Needed: the front pivot fastener for the side links of a sewer camera lift, 500 a year. It holds a fixed bush on the side of the camera housing, and the link swings on that bush.

Sizes in mm, outward from the housing's side face:
- Housing, aluminium: a plain 6 bore for the first 4 of depth, then M6 down to 14.6.
- Bush: 6 bore, 8.0 long, 7.46 across at its outer end. It must not turn.
- Link: 3 thick, eye 7.5, mid-plane 6.3 out, outer face 7.8 out. It must not slip off.
- Load: up to 0.7 kN across the axis at the link's mid-plane, either way.
- The housing passes close to pipe walls and debris, in sewage.
- Fitted and removed from outside with a hex key.

The load acts 6.3 mm out, so it bends the fastener with 0.7 kN × 6.3 mm = 4.4 N m at the housing's face. A bare 6 mm shank would see about 210 MPa there, slightly over the yield of 316. So the head clamps the bush hard against the housing, and screw and bush bend together. The preload matters and should be proved by test.

The screw is turned from 316 bar and passivated. Its shank measures 5.98 mm and is 11.5 mm long: 8 mm through the bush and 3.5 mm on into the housing. That keeps the thread's relief, only 4.7 mm across and 2.1 mm long, away from the bending. The shank ends 0.5 mm short of the housing's thread. A 12 mm shank would end just where that thread begins, and within ordinary tolerances it could seat there before the head clamps the bush, which would then be loose and give the screw no support.

The 9.6 mm head covers the link's 7.5 mm eye and leaves 0.2 mm beside the link. It is 3 mm high, with a 1 mm round on its edge so that debris slides off. A 3 mm hexagon is broached 2.4 mm deep over a drilled pilot, which takes the chips.

The model, in OpenSCAD:

```openscad
// Link screw. Z points outward from the housing's middle plane; the housing's side face lies at Z = 22.

$fn = 96;

SNUG = 0.02;  // clearance of the fitted shank in its 6 bore
SOCKET_DEEP = 2.4;  // broached hexagon
SOCKET_PILOT = 3.2;  // the chip room under it
PIN_D = 6;
BRACKET_Y = 30;
SHOULDER_HEAD = 9.6;
SHOULDER_HEAD_T = 3;
SHOULDER_ROUND = 1;
SHOULDER_KEY = 3;
SHOULDER_PILOT = 4;
SHOULDER_THREAD = 9;
SHOULDER_RELIEF = [4.7, 2.1];  // diameter, length
SHOULDER_SPARE = 0.5;  // the shank ends this far short of the housing's thread, so that the head clamps the bush
HOUSING_HALF = 22;
eps = 0.01;

// A blind hole along +z from the origin, with the drill's point.
module bore(d, depth) {
    rotate_extrude()
        polygon([[0, -eps], [d / 2, -eps], [d / 2, depth], [0, depth + d / 2 * tan(20)]]);
}

module hex_socket(top, across, depth) {
    translate([0, 0, top - depth])
        cylinder(r = across / 2 / cos(30), h = depth + eps, $fn = 6);
}

// The fitted shank runs on through the bush into the housing, so that the thread's relief carries no bending.
module link_screw_profile() {
    shoulder = HOUSING_HALF - SHOULDER_PILOT + SHOULDER_SPARE;
    major = PIN_D / 2;
    fitted = (PIN_D - SNUG) / 2;
    relief = SHOULDER_RELIEF[0] / 2;
    head = SHOULDER_HEAD / 2;
    tip = shoulder - SHOULDER_SPARE - SHOULDER_THREAD;
    run_out = shoulder - SHOULDER_RELIEF[1];

    polygon(concat(
        [[0, tip], [major - 0.6, tip], [fitted, tip + 0.6], [fitted, run_out],
         [relief, run_out], [relief, shoulder], [fitted, shoulder],
         [fitted, BRACKET_Y], [head, BRACKET_Y]],
        // rounded rim of the head
        [for (i = [0:24]) let (a = i * 90 / 24)
            [head - SHOULDER_ROUND + SHOULDER_ROUND * cos(a),
             top - SHOULDER_ROUND + SHOULDER_ROUND * sin(a)]],
        [[0, top]]
    ));
}

top = BRACKET_Y + SHOULDER_HEAD_T;

difference() {
    rotate_extrude() link_screw_profile();
    hex_socket(top, SHOULDER_KEY, SOCKET_DEEP);
    translate([0, 0, top]) rotate([180, 0, 0])
        bore(SHOULDER_KEY + 0.1, SOCKET_PILOT);
}
```
